A round sample carrier, 68 mm across and 3.04 mm thick, is pushed by hand from the front along two rails under a turning platen in a vacuum coater, and something at the rear must halt it within 0.5 mm of the platen's axis. The platen is a 304 stainless disc, 68 mm across and 3 mm thick, with an M2.5 thread through it 31 mm behind the axis; the carrier's top arrives 0 to 0.4 mm below the platen's underside, and a fixed heater hangs 8.96 mm above its back. Allow for a push of 20 N, 300 °C and 5 × 10⁻⁶ mbar, with nothing projecting below the carrier's lower face once that is locked up against the platen; 12 a year are needed.

The thread is in the platen and the carrier runs beneath it, so the stop is an angle that hooks over the platen's rim. It is milled from 304, the platen's own steel, so both expand alike.

Its 2.5 mm flange lies on the platen's back. With an M2.5 cap head on top it stands 5 mm high, which leaves 3.96 mm to the heater. The leg's inner face is 34.1 mm from the axis: 0.1 mm clear of the rim, and the same distance past the centred carrier's edge.

The leg ends 2.5 mm below the platen. It therefore catches at least 2.1 mm of the carrier's edge, even when that rides 0.4 mm low, and stays 0.5 mm above its lower face. It has no lip underneath, because the rails carry the weight.

A 20 N push acts 5.7 mm from the flange's mid-plane. Across the 9.1 mm of metal beside the 2.9 mm screw hole that gives about 12 MPa.

The part in build123d (millimetres):

```python
"""Plate stop. The origin is the screw hole's centre on the platen's back, 31 mm behind the platen's axis; x points to the rear, z up."""

from functools import cache
from build123d import *

SAMPLE_D = 68
PLATEN_T = 3
RAIL_LIP, RAIL_SCREW_R, RAIL_HALF, RAIL_PLAY = 2.5, SAMPLE_D / 2 - 3, 6, 0.1
RAIL_THROAT = SAMPLE_D / 2 - RAIL_SCREW_R + RAIL_PLAY
PLATE_STOP_DROP = 2.5
CLEARANCE = {2: 2.4, 2.5: 2.9, 3: 3.4, 4: 4.5, 5: 5.5, 6: 6.6, 8: 9, 10: 11}


def lifted(places, z):
    return [place * Pos(0, 0, z) for place in places]


CUT = Mode.SUBTRACT
HERE = [Location()]


def block(x0, x1, y0, y1, z0, z1, mode=Mode.ADD):
    with Locations(((x0 + x1) / 2, (y0 + y1) / 2, (z0 + z1) / 2)):
        Box(abs(x1 - x0), abs(y1 - y0), abs(z1 - z0), mode=mode)


def disc(d, z0, z1, places=HERE, mode=Mode.ADD):
    with Locations(*lifted(places, (z0 + z1) / 2)):
        Cylinder(d / 2, abs(z1 - z0), mode=mode)


def drill(d, places, depth):
    disc(d, -depth, 0, places, CUT)


def clear(m, places, depth):
    drill(CLEARANCE[m], places, depth)


@cache
def make_plate_stop():  # the carrier's rear edge meets the leg when its centre is 0.1 past the platen's axis
    low = -PLATEN_T - PLATE_STOP_DROP
    with BuildPart() as piece:
        block(-3, RAIL_THROAT + RAIL_LIP, -RAIL_HALF, RAIL_HALF, low, RAIL_LIP)
        block(-3, RAIL_THROAT, -RAIL_HALF, RAIL_HALF, low, 0, CUT)
        clear(2.5, [Pos(0, 0, RAIL_LIP)], RAIL_LIP)
    return piece.part


result = make_plate_stop()
```
